Carries the mains switchgear of a charging column, about 25 kg. Positions in mm: x from the middle / height above ground.
- Breaker, 8.2 kg, M5: 86 and 182 / 410 and 570.
- Contactor, 7.4 kg, M5: 78 and 238 / 730 and 850.
- Choke, M5: 46.5 and 236.5 / 660.
- Three device rails, M5: -257.5 and -32.5 / 470, 590, 815.
- Insulators, M6: 53, 107, 161, 215 / 335. Earth pillars, M6: -235 and -35 / 290.
- Guards, M5: 15 and 269 / 450 and 930; 3 and 269 / 135 and 248.
- Four wiring ducts, M4: three level ones, -235 and -67 / 364, 712 and 928; one upright, -7 / 304 and 904.
- Behind: the rack's wall, 9.5 mm away, with M5 standoffs: -255 / 250, 660, 965; -30 / 250, 965; 230 / 225; 235 / 965.
- A rack bolt at 220 / 180 must stay reachable with a socket.
- Room: x = -285 to 285, height 105 to 992.
- Everything is fitted from the front.

With a wall 9.5 mm behind, nobody can hold a nut, so every fixing needs a thread in the plate itself. I take 3 mm galvanised steel: it gives an M6 three turns and an M5 nearly four. The plate is lasered flat and tapped, with no bends. Gear goes on at the bench, then the plate is screwed to the standoffs through seven 5.5 holes.

Its main field is 558 wide and runs from height 230 to 986, 6 mm under the top limit. On the right a tongue reaches down to 110, because the lower guard needs screws at 135 there. On the left nothing is mounted that low, so the plate stops at 230.

The tongue would cover the rack bolt at 220 / 180. A 22 mm hole lets bolt and socket through. The bare plate weighs 456,500 x 3 x 7.85e-6 = 10.8 kg.

The part in FreeCAD (millimetres):

```python
"""AC plate."""

import FreeCAD as App
import Part
from FreeCAD import Vector

BOTH = (-1, 1)
THICK = 3  # sheet gauges
PLINTH = 97
FLOOR = PLINTH + THICK
FOAM_SET = 2
RACK_HALF, RACK_Y, RACK_WIDE, RACK_T = 285, 234, 286, 2.5
RACK_REAR = RACK_Y + RACK_WIDE / 2
RACK_Z = (992, 1614)
RACK_MID = 1300
BACK_RAIL_Z = (180, 1695)
STANDOFF = 12
AC_FACE = RACK_REAR + RACK_T - STANDOFF - THICK
RISER_X = 206
POLE_PITCH = 48
POLE_X = [RISER_X - k * POLE_PITCH for k in (3, 2, 1, 0)]  # N, L1, L2, L3
BREAKER_Z = 490
MAINS_CORE_AT = (141.5, 636)
CONTACTOR_Z = 790
SUPPLY_POST_Z = 335
SUPPLY_PITCH = 60
SUPPLY_X = [sum(POLE_X) / 4 + (k - 1.5) * SUPPLY_PITCH for k in range(4)]
EARTH_X = -135
EARTH_Z = 290
LOOM_X = -7
DUCT_PITCH = 12
DUCT_LONG = {"Short": 240, "Long": 672}
DIN_LONG = 250


def grid(wide, high):
    """The corners of a rectangle, or the ends of a line, about the origin."""
    return [(x, z) for x in sorted({-wide / 2, wide / 2}) for z in sorted({-high / 2, high / 2})]


def on(places, spots):
    """Each spot on each place."""
    return [(x + dx, z + dz) for x, z in places for dx, dz in spots]


def block(x, y, z):
    return Part.makeBox(x[1] - x[0], y[1] - y[0], z[1] - z[0], Vector(x[0], y[0], z[0]))


def drill(places, d):
    """Holes through the plate at each (x, z)."""
    return [Part.makeCylinder(d / 2, THICK + 2, Vector(x, AC_FACE - 1, z), Vector(0, 1, 0)) for x, z in places]


GLAND_Z = FLOOR + FOAM_SET + THICK
RACK_SCREWS = [(x, z) for z in BACK_RAIL_Z for x in (-220, 220)]
AC_PLATE_SCREWS = [(-255, 250), (-255, 660), (-255, 965), (-30, 250), (-30, 965), (230, 225), (235, 965)]
BREAKER = (sum(POLE_X) / 4, BREAKER_Z)
BREAKER_HOLES = grid(2 * POLE_PITCH, 160)
MAINS_CHOKE_HOLES = on([(0, 24)], grid(190, 0))
CONTACTOR = (POLE_X[2], CONTACTOR_Z)
CONTACTOR_HOLES = grid(160, 120)
SUPPLY_POSTS = [((x + pole) / 2, SUPPLY_POST_Z) for x, pole in zip(SUPPLY_X, POLE_X)]
EARTH_POSTS = [(EARTH_X + s * 100, EARTH_Z) for s in BOTH]
AC_RAILS = [(-145, z) for z in (815, 590, 470)]
AC_GUARD_X, AC_GUARD_Z, AC_GUARD_FOOT = (28, 256), (401, 985), 22
TERMINAL_GUARD_X = (16, AC_GUARD_X[1])
TERMINAL_GUARD_Z = (GLAND_Z + 5, AC_GUARD_Z[0] - 1)
AC_GUARD_SCREWS = [(x, z) for (left, right), zs in ((AC_GUARD_X, (450, 930)), (TERMINAL_GUARD_X, (135, 248))) for x in (left - 13, right + 13) for z in zs]
DIN_HOLES = grid(DIN_LONG - 25, 0)


def slot_x(x):
    """The nearest slot of a level wiring duct."""
    return LOOM_X + DUCT_PITCH * round((x - LOOM_X) / DUCT_PITCH)


def slot_z(z):
    """The nearest slot of an upright one."""
    return RACK_MID + DUCT_PITCH * round((z - RACK_MID) / DUCT_PITCH)


AC_LANES = [slot_z(z + over) for (x, z), over in zip(AC_RAILS, (110, 120, -105))]  # the last lies under its rail: a heater stands on that one, and its warm air needs room to rise
DUCT_SCREWS = on([(slot_x(-150), z) for z in AC_LANES], grid(DUCT_LONG["Short"] - 72, 0))
DUCT_SCREWS += on([(LOOM_X, slot_z(600))], grid(0, DUCT_LONG["Long"] - 72))

plate = block((-275, RACK_HALF - 2), (AC_FACE, AC_FACE + THICK), (230, RACK_Z[0] - 6))
plate = plate.fuse(block((TERMINAL_GUARD_X[0] - AC_GUARD_FOOT, RACK_HALF - 2), (AC_FACE, AC_FACE + THICK), TERMINAL_GUARD_Z)).removeSplitter()

holes = drill(RACK_SCREWS[1:2], 22)  # passes the rack's bolt and its socket
holes += drill(AC_PLATE_SCREWS, 5.5)
holes += drill(on([BREAKER], BREAKER_HOLES) + on([CONTACTOR], CONTACTOR_HOLES) + on([MAINS_CORE_AT], MAINS_CHOKE_HOLES) + on(AC_RAILS, DIN_HOLES) + AC_GUARD_SCREWS, 5)
holes += drill(SUPPLY_POSTS + EARTH_POSTS, 6)
holes += drill(DUCT_SCREWS, 4)

result = plate.cut(holes)
Part.show(result)
```
